One insulating body carries the three vacuum bottles of a 5 kV motor contactor, and parts them from each other and from the earthed shaft and magnet in front. Datum, in mm: middle bottle's axis (y to the rear) and the load terminals' underside (z up).

- Bottles: 127 apart, each on a 3 mm heat sink under its terminal; M12 bolt on the axis, M6 at y 45.
- Shaft bearings: against y −107, M8 at x ±165, z 190 and 244. Thrust: 2 × 740 N rearward at most.
- Pan: top at z −9, opening 374 wide, M6 at x ±202, y −45 and 40.
- Stop bar: round the front, against y −68 and y 72, M8 at x ±218, z 79.
- Side stays: against y 80, M8 at x ±212, z 217.
- Cover: below, against z −30, M5 at x ±63.5 and ±175, y −48 and 90.
- Shields: four 3.2 mm boards, bonded inside the cells to side walls and partitions, carry these on rearward and upward to hold the 60 kV.
- Side sheets stand 474 apart.
- Terminals leave rearward, drive rods upward.
- 60 kV impulse; 400 a year.

Cells built from boards would need a sealed joint at every wall to hold 60 kV. I therefore mould all three in one piece of SMC, pressed round steel inserts and brass sleeves.

The walls lean 0.5° so that the core draws out; partitions grow from 3.2 mm at the rim to 7.8 mm at the floor. Rear and top stay open for terminals, rods and cooling air.

A 30 mm hole in the 7 mm floor takes each sleeve, so the M12 bolt clamps metal and cannot crush the moulding.

Two posts reach 39 mm forward to the bearings. Webs and gussets tie their 24 mm bosses to the front wall and spread the shaft's thrust.

The ears have flat seats sunk into both faces, 8 mm apart, because a drafted face would tilt the stop bar and stays.

The skirt passes the pan's opening with 3 mm a side, so the fillet under the feet is 2 mm.

The part in FreeCAD (millimetres):

```python
"""Pole support. Three cells, open behind and above, drafted from the sole of their feet; two posts in front carry the shaft."""

import math
import FreeCAD as App
import Part
from FreeCAD import Vector

DRAFT = 1  # of mouldings, in degrees
CLEAR = {3: 3.4, 4: 4.5, 5: 5.5, 6: 6.6, 8: 9, 10: 11, 12: 13.5}  # clearance holes, ISO 273 medium
THREAD_PITCH = {3: 0.5, 4: 0.7, 5: 0.8, 6: 1, 8: 1.25, 10: 1.5, 12: 1.75}
TAP_DRILL = {3: 2.5, 4: 3.3, 5: 4.2, 6: 5, 8: 6.8, 10: 8.5, 12: 10.2}
PAN_TOP = 66
STAY_BOLT = (446, 292)
STAY_X = 212
STAY_W = 30
PITCH = 127
POLES = (-PITCH, 0, PITCH)
SHAFT_Z = 292
POLE_ARM = 126  # from the shaft to the bottles: 5 degrees give the gap and 3 of overtravel
SEAT_Z = 75
CELL_Y, CELL_TOP, CELL_FLOOR, CELL_SKIRT, CELL_SOLE = (-68, 110), 258, 10, 30, PAN_TOP - SEAT_Z
CELL_X, CELL_WALL, CELL_RIM, CELL_FILLET, CELL_DRAFT = 184, 5, 3.2, 4, 0.5  # side walls and partitions thin to their rim
FOOT_X, FOOT_Y, FOOT_T, FOOT_BOLT_X, FOOT_BOLT_Y = 216, (-64, 106), 12, 202, (-45, 40)
EAR_X, EAR_Y, EAR_TOP, EAR_ROOT = 232, (72, 80), 242, 13  # y of its flat seats; its thickness at the foot
EAR_SEAT_X, EAR_SEAT_PLAY, EAR_SEAT_R = 190, 2, 2
ROOT_FILLET, SOLE_FILLET = 3, 2  # at the roots of ears, feet and posts; under the feet, where the pan's opening leaves less room
POST_D, POST_WEB, POST_GUSSET, POST_SHOULDER, POST_INSERT_L = 24, 7, 36, 16, 32
FLOOR_SCREW_X, FLOOR_SCREW_Y, FLOOR_BOSS_D, FLOOR_THREAD_L = (PITCH / 2, 175), (-48, 90), 12, 14
SINK_T = 3
FLOOR_SLEEVE = (30, 12.5, CELL_FLOOR - SINK_T)  # it centres the bottle's bolt, and takes its force off the moulding
LOAD_BOLT_Y = 45
BLOCK_X = 165
BLOCK_Y = (-21, 19)
BLOCK_BOLT_Z = 27
INSERT_D = 12
STOP_Z = 154
STOP_W = 44
STOP_BOLT_X = 218
RIGHT = Vector(1, 0, 0)
REAR = Vector(0, 1, 0)
UP = Vector(0, 0, 1)
DOWN = Vector(0, 0, -1)
SIDES = (-1, 1)
POST_POINTS = [(s * BLOCK_X, BLOCK_Y[1] - POLE_ARM, SHAFT_Z - SEAT_Z + t * BLOCK_BOLT_Z) for s in SIDES for t in SIDES]
FLOOR_SCREW_POINTS = [(s * x, y) for s in SIDES for x in FLOOR_SCREW_X for y in FLOOR_SCREW_Y]
EAR_SEATS = [(STOP_BOLT_X, STOP_Z - SEAT_Z, STOP_W), (STAY_X, STAY_BOLT[1] - SEAT_Z, STAY_W)]  # the bolt's x and z, and the width of what it holds


def sin(degrees):
    return math.sin(math.radians(degrees))


def cos(degrees):
    return math.cos(math.radians(degrees))


def tan(degrees):
    return math.tan(math.radians(degrees))


def rectangle(u, v, z, radius=0):
    """The corners of a rectangle from u[0] to u[1] and v[0] to v[1], each as the centre, start, middle and end of its rounding."""
    left, right, low, high = u[0] + radius, u[1] - radius, v[0] + radius, v[1] - radius
    corners = []
    for x, y, turn in ((left, low, 180), (right, low, 270), (right, high, 0), (left, high, 90)):
        arc = [Vector(x + radius * cos(a), y + radius * sin(a), z) for a in (turn, turn + 45, turn + 90)]
        corners.append([Vector(x, y, z)] + arc)
    return corners


def outline(corners):
    """The wire round the corners of a rectangle."""
    edges = []
    for (_, start, middle, end), following in zip(corners, corners[1:] + corners[:1]):
        if (end - start).Length > 1e-6:
            edges.append(Part.Arc(start, middle, end).toShape())
        edges.append(Part.makeLine(end, following[1]))
    return Part.Wire(edges)


def about(size, middle=0):
    return middle - size / 2, middle + size / 2


def drafted(u, v, span, draft, radius):
    """The rectangles at both ends of a drafted block, which narrows toward span[1]."""
    inset = abs(span[1] - span[0]) * tan(draft)
    narrow = rectangle((u[0] + inset, u[1] - inset), (v[0] + inset, v[1] - inset), span[1], max(radius - inset, 0))
    return rectangle(u, v, span[0], radius), narrow


def drafted_y(x, z, y, radius=0):
    """A block on a rectangle in x, z from y[0], narrowing toward y[1]."""
    wide, narrow = drafted(x, z, (-y[0], -y[1]), DRAFT, radius)
    return Part.makeLoft([outline(wide), outline(narrow)], True, True).rotated(Vector(0, 0, 0), RIGHT, 90)


def drafted_z(x, y, z, draft=DRAFT, radius=0):
    """A block on a rectangle in x, y from z[0], narrowing toward z[1]; its sides are flat and its rounded corners conical."""
    wide, narrow = drafted(x, y, z, draft, radius)
    faces = [Part.Face(outline(wide)), Part.Face(outline(narrow))]
    for k in range(4):
        after = (k + 1) % 4
        if radius:
            faces.append(Part.makeLine(wide[k][1], narrow[k][1]).revolve(wide[k][0], UP, 90))
        faces.append(Part.Face(Part.makePolygon([wide[k][3], wide[after][1], narrow[after][1], narrow[k][3], wide[k][3]])))
    return Part.Solid(Part.Shell(faces))


def prism(points, way):
    """Extrudes the polygon through these points."""
    points = [Vector(*point) for point in points]
    return Part.Face(Part.makePolygon(points + points[:1])).extrude(way)


def holes(diameter, depth, way, points):
    return [Part.makeCylinder(diameter / 2, depth, Vector(*point), way) for point in points]


def blind_thread(thread, length):
    """The room of a tapped hole along z: the tap drill goes two pitches deeper and ends in its point."""
    core, floor = TAP_DRILL[thread] / 2, length + 2 * THREAD_PITCH[thread]
    corners = [(0, 0), (thread / 2, 0), (thread / 2, length), (core, length), (core, floor), (0, floor + 0.6 * core), (0, 0)]
    return Part.Face(Part.makePolygon([Vector(r, 0, z) for r, z in corners])).revolve(Vector(0, 0, 0), UP, 360)


def inside_corners(part):
    """The edges at which two faces of the part meet in a hollow corner."""
    solid, corners = part.Solids[0], []
    for edge in part.Edges:
        if edge.Length < 0.01:
            continue
        middle = edge.valueAt((edge.FirstParameter + edge.LastParameter) / 2)
        normals = [face.normalAt(*face.Surface.parameter(middle)) for face in part.ancestorsOfType(edge, Part.Face)]
        one, other = normals[0], normals[-1]
        if one.getAngle(other) > math.radians(30) and solid.isInside(middle + (one - other) * 0.05, 1e-6, False):
            corners.append(edge)
    return corners


def cove(corner, s, radius, y):
    """A fillet from y[0] to y[1] in the corner at this x and z, where a drafted wall hangs from a level face; the face lies on its side s."""
    x, z = corner
    run = radius * tan(45 - DRAFT / 2)
    foot = z - run * cos(DRAFT)
    start, end = Vector(x + s * run, y[0], z), Vector(x - s * run * sin(DRAFT), y[0], foot)
    centre = Vector(x + s * run, y[0], z - radius)
    middle = centre + (Vector(x, y[0], z) - centre).normalize() * radius
    back = Part.makePolygon([end, Vector(x - s, y[0], foot), Vector(x - s, y[0], z + 1), Vector(x + s * run, y[0], z + 1), start])
    return Part.Face(Part.Wire([Part.Arc(start, middle, end).toShape()] + back.Edges)).extrude(REAR * (y[1] - y[0]))


CELL_RIM_X = CELL_X - (CELL_TOP - CELL_SOLE) * tan(CELL_DRAFT)


def cell_room(x, front, z, draft, radius, screws=()):
    """The room between two walls of the pole support, from its mouth at z[0] to the floor, and open behind; it goes round the bosses of these screws."""
    room = drafted_z(x, (front, CELL_Y[1] + 30), z, draft, 2 * radius)
    if screws:
        height = z[1] - z[0]
        for at in screws:
            boss = Part.makeCone(FLOOR_BOSS_D / 2, FLOOR_BOSS_D / 2 + height * tan(DRAFT), height, at, UP)
            if at.x < sum(x) / 2:
                boss.rotate(at, UP, 180)  # its seam lies in the wall
            room = room.cut(boss)
        roots = [e for e in room.Edges if z[0] + 1 < e.CenterOfMass.z < z[1] - 1 and not isinstance(e.Curve, Part.Line)]
        room = room.makeFillet(ROOT_FILLET, roots)
    return room.makeFillet(radius, [e for e in room.Edges if abs(e.CenterOfMass.z - z[1]) < 0.01])


def bearing_post(s):
    """Two bosses on a patch of the front wall, tied by a web and propped by gussets."""
    (x, face, low), (_, _, high) = points = POST_POINTS[s + 1:s + 3]
    wall, foot, toe = CELL_Y[0] + 1, low - POST_GUSSET, x - s * POST_GUSSET
    web = drafted_y(about(POST_WEB, x), (foot, high), (wall, face))
    props = [drafted_y(sorted((x, toe)), about(POST_WEB, z), (wall, face)) for z in (low, high)]
    for point in points:
        boss = Part.makeCone(POST_D / 2, POST_D / 2 + (wall - face) * tan(DRAFT), wall - face, Vector(*point), REAR)
        boss.rotate(Vector(*point), REAR, -90 * s)  # its seam lies in the gusset
        props.append(boss)
    post = web.multiFuse(props).removeSplitter()
    post = post.makeFillet(CELL_FILLET, inside_corners(post))

    left, width = x - 1.5 * POST_GUSSET, 3 * POST_GUSSET
    side = [(wall, foot), (wall - 4, foot), (face, low - POST_SHOULDER), (face, CELL_TOP), (wall, CELL_TOP)]
    post = post.common(prism([(left, y, z) for y, z in side], RIGHT * width))
    plan = [(toe, wall), (toe, wall - 4), (x - s * POST_SHOULDER, face), (x + s * POST_D, face), (x + s * POST_D, wall)]
    post = post.common(prism([(u, y, foot) for u, y in plan], UP * (CELL_TOP - foot)))

    patch = Part.makeBox(width, wall - CELL_Y[0], CELL_TOP - foot + 2 * POST_WEB, Vector(left, CELL_Y[0], foot - POST_WEB))
    post = post.fuse(patch).removeSplitter()
    post = post.makeFillet(ROOT_FILLET, inside_corners(post))
    edge = CELL_RIM_X - 0.5  # the patch stays clear of the drafted sides
    return post.common(Part.makeBox(2 * edge, wall - face, CELL_TOP, Vector(-edge, face, 0)))


def ear_seat(s, z, width, y):
    """The room of a flat seat, which side cores sink into both faces of an ear, with a fillet round its floor at y[1]."""
    room = drafted_y(sorted((s * EAR_SEAT_X, s * (EAR_X + 5))), about(width + 2 * (EAR_SEAT_PLAY + EAR_SEAT_R), z), y, 3)
    return room.makeFillet(EAR_SEAT_R, [e for e in room.Edges if abs(e.CenterOfMass.y - y[1]) < 0.01])


front, rear = CELL_Y
inner, middle, floor_screws = CELL_RIM_X, PITCH / 2, [Vector(x, y, -CELL_SKIRT) for x, y in FLOOR_SCREW_POINTS]

support = drafted_z((-CELL_X, CELL_X), (front - 5, rear), (CELL_SOLE, CELL_TOP), CELL_DRAFT)
support = support.cut(Part.makeBox(2 * FOOT_X, 5, CELL_TOP - CELL_SOLE, Vector(-FOOT_X, front - 5, CELL_SOLE)))
limbs = []
for s in SIDES:
    root = s * (inner - 1)
    limbs.append(drafted_z(sorted((root, s * FOOT_X)), FOOT_Y, (CELL_SOLE, CELL_SOLE + FOOT_T), DRAFT, 2))
    limbs.append(drafted_z(sorted((root - s * 3, s * EAR_X)), about(EAR_ROOT, sum(EAR_Y) / 2), (CELL_SOLE, EAR_TOP), CELL_DRAFT))
support = support.multiFuse(limbs).removeSplitter()
support = support.makeFillet(ROOT_FILLET, inside_corners(support))

support = support.fuse(drafted_z((-CELL_X, CELL_X), CELL_Y, (CELL_SOLE, -CELL_SKIRT))).removeSplitter()
for s in SIDES:
    support = support.fuse(cove((s * CELL_X, CELL_SOLE), s, SOLE_FILLET, FOOT_Y)).removeSplitter()

for outer, wall, *how in (
    (inner, CELL_RIM, (CELL_TOP, -SINK_T), CELL_DRAFT, CELL_FILLET),
    (CELL_X, CELL_WALL, (-CELL_SKIRT, -CELL_FLOOR), DRAFT, CELL_WALL / 2, floor_screws),
):
    for x in ((wall - outer, -middle - wall / 2), (wall / 2 - middle, middle - wall / 2), (middle + wall / 2, outer - wall)):
        support = support.cut(cell_room(x, front + CELL_WALL, *how))

for s in SIDES:
    for _, z, width in EAR_SEATS:
        for y in ((EAR_Y[0] - 3, EAR_Y[0]), (EAR_Y[1] + 3, EAR_Y[1])):
            support = support.cut(ear_seat(s, z, width, y))
    support = support.fuse(bearing_post(s)).removeSplitter()

thread = blind_thread(5, FLOOR_THREAD_L)
cores = [thread.translated(at) for at in floor_screws]
cores += holes(FLOOR_SLEEVE[0], CELL_FLOOR, DOWN, [(x, 0, 0) for x in POLES])
cores += holes(CLEAR[6], CELL_FLOOR, DOWN, [(x, LOAD_BOLT_Y, 0) for x in POLES])
cores += holes(CLEAR[6], FOOT_T, UP, [(s * FOOT_BOLT_X, y, CELL_SOLE) for s in SIDES for y in FOOT_BOLT_Y])
cores += holes(INSERT_D, POST_INSERT_L, REAR, POST_POINTS)
cores += holes(CLEAR[8], EAR_Y[1] - EAR_Y[0], REAR, [(s * x, EAR_Y[0], z) for s in SIDES for x, z, _ in EAR_SEATS])
support = support.cut(cores)

result = support
Part.show(result)
```
